Small rollers hold up the returning run of a crawler's rubber track. All widths count outward from the track's middle.

The horns on the rubber end at 36 mm, and the rubber is flat from there to 72. It runs 52 mm above the frame's roof. The roller turns on a fixed stub that comes in from a lug at 73. The stub is 15 mm thick from its tip at 42 to a shoulder at 58.5, then 18 mm. Two sealed ball bearings, 15 × 28 × 7, sit against that shoulder, with a circlip on the stub behind them. A cassette seal, 18 × 32 × 8, must keep the mud out.

The load is only about 60 N, at 220 rpm, but wet clay drops on it from the track and nobody services it. Build rate: 800 a year.

Mud is the problem here, not load. The roller is a cup, closed toward the horns and open only toward the lug, so one seal is enough. It is 31 mm long, from 39 to 70, which leaves 3 mm to the horns and 3 to the lug. At 40 mm diameter it turns about 12 mm above the roof, so clay can pass.

It is turned and bored from C45 bar. The floor is 2.5 mm thick, and a 24 mm recess behind it leaves room for the stub's circlip. Next come the 28 mm seat for both bearings, a groove for a bore circlip that holds them, and the 32 mm seat for the seal at the mouth. The wall is still 4 mm thick there.

The tread is induction-hardened against grit, and the seats are ground after that. Chamfers on both outer edges spare the rubber.

The model, in CadQuery:

```python
"""Top roller. A hardened cup, closed toward the track's middle, from where the dirt falls; a cassette seal shuts its mouth. z counts outward from the closed face, which lies 39 mm from the track's middle."""

import cadquery as cq

EDGE = 0.5
TOP_PRESS = 0.014
TOP_R = 20
TOP_W = 31
TOP_FLOOR = 2.5
TOP_BEARING = (15, 28, 7)
TOP_SEAL = (18, 32, 8)
TOP_SEAT = 5.5
TOP_BORE = 24
BORE_CLIP = (29.4, 1.2, 2.9, 4.8, 2, 5.4)
CLIP_PLAY = 0.1


def bore_seats(bearing, seat_at, seal, face, press):
    """The bearing's seat and the seal's: radius, shoulder and mouth."""
    seal_at = face - seal[2]
    return ((bearing[1] - press) / 2, seat_at, seal_at), (seal[1] / 2, seal_at, face)


TOP_CLIP_AT = TOP_SEAT + 2 * TOP_BEARING[2]
TOP_SEATS = bore_seats(TOP_BEARING, TOP_SEAT, TOP_SEAL, TOP_W, TOP_PRESS)
TOP_OUTSIDE = [(TOP_R - 1, TOP_W), (TOP_R, TOP_W - 1), (TOP_R, 2), (TOP_R - 2, 0)]
BORE_GROOVE = (TOP_CLIP_AT, TOP_CLIP_AT + BORE_CLIP[1] + CLIP_PLAY)


def top_bore(stock=0):
    """From the mouth in: the seal's seat with its filled corner, then the bearings'; each has a lead-in. stock is left a side for grinding."""
    (bearing, floor, step), (seal, _, mouth) = TOP_SEATS
    return [(seal + EDGE, mouth), (seal - stock, mouth - EDGE - stock), (seal - stock, step + EDGE - stock), (seal - EDGE, step),
            (bearing + EDGE, step), (bearing - stock, step - EDGE - stock), (bearing - stock, floor), (TOP_BORE / 2, floor)]


groove = (
    cq.Workplane("XY", origin=(0, 0, BORE_GROOVE[0]))
    .circle(BORE_CLIP[0] / 2)
    .extrude(BORE_GROOVE[1] - BORE_GROOVE[0])
)

roller = (
    cq.Workplane("XZ")
    .polyline([(0, 0), (0, TOP_FLOOR), (TOP_BORE / 2, TOP_FLOOR), *reversed(top_bore()), *TOP_OUTSIDE])
    .close()
    .revolve(360, (0, 0, 0), (0, 1, 0))
    .cut(groove)
)

result = roller
```
